Between the stages of a corkscrew's planetary gearbox sits a part that gathers the torque of three nylon planets and drives the centre of the next stage; two go into each product, so 600,000 a year. Above its plate run 20-tooth planets, 4.7 mm wide with 4.2 mm bores, on a 7.5 mm orbit; below it, three more 20-tooth planets (module 0.5, 20°, profile shift −0.2) turn on the same orbit, and stages repeat every 7 mm inside a fixed ring whose teeth leave a 24 mm circle. The harder-worked of the two passes 0.37 N m, friction aside, in either direction, in grease, and nothing but the planets supports it.

The sun below is the hard-worked end. Three planets share 0.37 N m at a pitch radius of 2.5 mm, or 49 N a tooth. That is near 80 MPa at the root of so small a gear, too much for plastic, so the whole part is sintered steel, hardened, with sun, plate and axles pressed as one.

The sun has 10 teeth, which gives 6:1 inside a 50-tooth ring. So few teeth would be undercut, so the profile is shifted out by 0.2 to thicken their roots.

The plate is 21 mm across and 2.1 mm thick. With planets of 4.7 mm that leaves 0.2 mm of play in the 7 mm stage. Three axles, 4 mm thick and 4.3 mm long, stop short of the planets' faces. There is no bearing: the three planets round the sun centre it. The lighter-loaded place takes the same part, which saves a tool.

The part in CadQuery (millimetres):

```python
"""Carrier."""

import math
import cadquery as cq

MODULE = 0.5
SUN = 10
PLANET = 20
SHIFT = 0.2
BACKLASH = 0.12
GEAR_W = 4.7
CARRIER_T = 2.1
CARRIER_R = 10.5
AXLE_D = 4
AXLE_L = 4.3
ORBIT = MODULE * (SUN + PLANET) / 2


def toothed(count, root, tip, shift, thinner):
    """A spur gear's outline with 20 degree involute flanks; one tooth lies on +x."""
    pressure, pitch = math.radians(20), MODULE * count / 2
    base, thickness = pitch * math.cos(pressure), MODULE * (math.pi / 2 + 2 * shift * math.tan(pressure)) - thinner

    def polar(r, angle):
        return r * math.cos(angle), r * math.sin(angle)

    def flank(r, side, turn):
        roll = math.acos(min(base / r, 1))
        half = thickness / (2 * pitch) + math.tan(pressure) - pressure - math.tan(roll) + roll
        return polar(r, turn + side * half)

    step = 2 * math.pi / count
    gear = cq.Workplane("XY").moveTo(*flank(root, -1, 0))
    for i in range(count):
        turn = i * step
        gear = (
            gear.lineTo(*flank(base, -1, turn))
            .threePointArc(flank(pitch, -1, turn), flank(tip, -1, turn))
            .lineTo(*flank(tip, 1, turn))
            .threePointArc(flank(pitch, 1, turn), flank(base, 1, turn))
            .lineTo(*flank(root, 1, turn))
            .threePointArc(polar(root, turn + step / 2), flank(root, -1, turn + step))
        )
    return gear.close()


def spur(count, shift):
    return toothed(count, MODULE * (count / 2 - 1.25 + shift), MODULE * (count / 2 + 0.9 + shift), shift, BACKLASH / 2)


def carrier_plate():
    return (
        cq.Workplane("XY")
        .circle(CARRIER_R)
        .extrude(CARRIER_T)
        .polarArray(ORBIT, 0, 360, 3)
        .circle(AXLE_D / 2)
        .extrude(CARRIER_T + AXLE_L)
        .faces(">Z")
        .edges()
        .chamfer(0.2)
    )


result = carrier_plate().union(spur(SUN, SHIFT).extrude(-GEAR_W))
```
